A short shaft takes the drive's motion through the wall of a gas-filled housing. It swings 74° and back, at least 2000 times. Distances are from the housing's mid-plane, with the front positive.

- Inner lever: hub from −20 to +20 mm, hexagon hole 32 mm across flats.
- Spacer sleeves, 30.1 mm bore, on both sides of the hub.
- Two roller bearings, bore 30 mm: 36 to 52 mm, front and rear.
- Seal packing, 30 mm bore: 56 to 84 mm, front only. A blind cap closes the rear just behind the bearing.
- Outer lever: 97.5 to 112.5 mm, hexagon hole 24 mm across flats, in line with the other. It must not work loose.

The peak torque between the levers is estimated at 250 N m. On the middle pole, rods also pull the outer lever sideways with about 10 kN.

Inside is SF6 at 0.4 MPa, outside damp air at −30 to +40 °C. Make 1200 a year.

The overhung lever decides the steel. About 10 kN acts 61 mm outside the front bearing's middle, and 10 kN × 61 mm / 2651 mm³ = 230 MPa in a 30 mm shaft. Quenched and tempered 42CrMo4 bar takes that about three times over. It is turned, and the seats of bearings and packing are ground.

Hexagons carry the torque, so there are no keyways to weaken the shaft. The 24 mm one sees about 250 N m / (0.19 × 24³ mm³) = 95 MPa.

The sizes follow the order of assembly. The 32 mm hexagon in the middle is the thickest part, and its ends are shoulders for the spacers. Bearings and packing go on over the 30 mm ends. The outer hexagon is smaller again, which leaves a shoulder behind the lever. It ends 0.3 mm inside the lever, so a washer under an M10 screw clamps the lever and not the shaft.

The rear end stops flush with its bearing, so only one moving seal is needed. Nickel plating protects the packing's track from rust.

CAD program (FreeCAD, mm):

```python
"""Pole shaft. Its z is the distance from the housing's mid-plane, with the front positive; the places below are given as y = -z, with the rear positive."""

from math import acos, cos, pi, sin

import FreeCAD as App
import Part
from FreeCAD import Vector


def across(width, middle=0):
    return middle - width / 2, middle + width / 2


PLATE_T = 15
ROD_Y = -105
HUB_W = 40
POLE_BEARING_Y = 36
MID_HEX, SMALL_HEX = 32, 24  # across flats; hexagons carry the torque
HEX_CREST = {MID_HEX: 36, SMALL_HEX: 27}
NJ206 = (30, 62, 16)
LEVER_FRONT, LEVER_BACK = across(PLATE_T, ROD_Y)
SHORT = 0.3  # the outer hexagon ends so far inside its lever, and the washer clamps the lever
END_THREAD_L = 24
COARSE = {4: 0.7, 5: 0.8, 6: 1, 8: 1.25, 10: 1.5, 12: 1.75, 16: 2, 20: 2.5}
PLAY = 0.04
SNUG = 0.008  # onto the shaft in a rolling bearing, k5, and off the bore round it, K7


def drill(diameter, depth, top):
    return Part.makeCylinder(diameter / 2, depth, Vector(0, 0, top - depth))


def core_hole(size, pitch):
    return round(size - pitch + 0.01, 1)


def tap(size, depth, top):
    """A blind thread; its core hole goes two pitches deeper."""
    pitch = COARSE[size]
    return drill(size, depth, top).fuse(drill(core_hole(size, pitch), depth + 2 * pitch, top))


def hexagon(size, start, end):
    """A hexagonal step with rounded crests, one of them on +x."""
    flat, crest = (size - PLAY) / 2, HEX_CREST[size] / 2
    half = pi / 6 - acos(flat / crest)  # half the angle that a crest takes

    def on_crest(angle):
        return Vector(crest * cos(angle), crest * sin(angle), -end)

    edges = []
    for i in range(6):
        middle = i * pi / 3
        following = (i + 1) % 6 * pi / 3
        edges.append(Part.Arc(on_crest(middle - half), on_crest(middle), on_crest(middle + half)).toShape())
        edges.append(Part.LineSegment(on_crest(middle + half), on_crest(following - half)).toShape())
    return Part.Face(Part.Wire(edges)).extrude(Vector(0, 0, end - start))


def round_step(size, start, end):
    """A round step with a lead-in at both ends."""
    r = size / 2
    return Part.makeCylinder(r, end - start - 2, Vector(0, 0, 1 - end)).multiFuse([
        Part.makeCone(r - 0.4, r, 1, Vector(0, 0, -end)),
        Part.makeCone(r, r - 0.4, 1, Vector(0, 0, -1 - start)),
    ])


# Steps run from y to y along a shaft whose z points to the front
shaft = round_step(NJ206[0] + SNUG, LEVER_BACK, POLE_BEARING_Y + NJ206[2])
shaft = shaft.multiFuse([
    hexagon(MID_HEX, *across(HUB_W)),
    hexagon(SMALL_HEX, LEVER_FRONT + SHORT, LEVER_BACK),
]).removeSplitter()

# The front end takes an M10 screw
result = shaft.cut(tap(10, END_THREAD_L, -(LEVER_FRONT + SHORT))).removeSplitter()
Part.show(result)
```
